Small ceramic standoffs carry the 7 kV anodes in our vacuum pump. Titanium sputtered inside the pump would slowly coat them and short them out. This part keeps a stretch of each standoff clean; eight per pump at 300 pumps makes 2400 a year.

Datum is the face of the earthed 304L end bracket. The anode's face stands 14.4 mm in front of it. Between them is the standoff, 9 mm across and 13.2 mm long, with a 4.8 mm spigot that enters a 5 mm hole in the bracket. The shield sits on the bracket round this spigot. A wave washer, 10 mm across and 0.5 mm thick when flat, lies between shield and standoff and must keep 0.12 mm of travel for growth in baking.

Keep earthed metal 5.5 mm from the anode. Standoffs are 40 mm apart. The shield works in ultra-high vacuum, is baked at 250 °C and carries only the washer's light push.

Titanium arrives in straight lines, so a cup open towards the anode leaves the rear of the standoff in shadow, and the metal film can't run from end to end.

The floor has little room: 14.4 − 13.2 − 0.5 − 0.12 = 0.58 mm. That gives 0.5 mm sheet, in 304L, which spot-welds to the bracket and bears baking.

The cup is 8 mm high. It covers about half of the standoff's length, and its rim stays 6.4 mm from the anode. At 18 mm outside it leaves 4 mm round the standoff, so titanium on the cup can't bridge to the ceramic.

At 2400 a year a simple press tool pays. The cup is drawn from a round blank of about 30 mm; 30 / 18 = 1.7 is within a single draw. The inside corner radius is 2 mm, four thicknesses, so the sheet doesn't tear, and the floor stays flat under the 10 mm washer. A pierced 5 mm hole passes the spigot.

The part in OpenSCAD (millimetres):

```openscad
// Sputter shield.

$fn = 96;

SPIGOT_HOLE = 5;
SHIELD_D = 18;
SHIELD_L = 8;
SHIELD_T = 0.5;
SHIELD_R = 2;
eps = 0.01;

// Half section of the room inside a shield's outer skin, less inset;
// over raises its open end.
module cup_form(inset, over = 0) {
    r = SHIELD_R + SHIELD_T - inset;
    hull() {
        translate([0, inset])
            square([SHIELD_D / 2 - inset - r, r]);
        translate([SHIELD_D / 2 - inset - r, inset + r])
            circle(r);
        translate([0, inset + r])
            square([SHIELD_D / 2 - inset, SHIELD_L + over - inset - r]);
    }
}

module shield() {
    rotate_extrude()
        difference() {
            cup_form(0);
            cup_form(SHIELD_T, eps);
            translate([-eps, -eps])
                square([SPIGOT_HOLE / 2 + eps, SHIELD_L + 2 * eps]);
        }
}

shield();
```
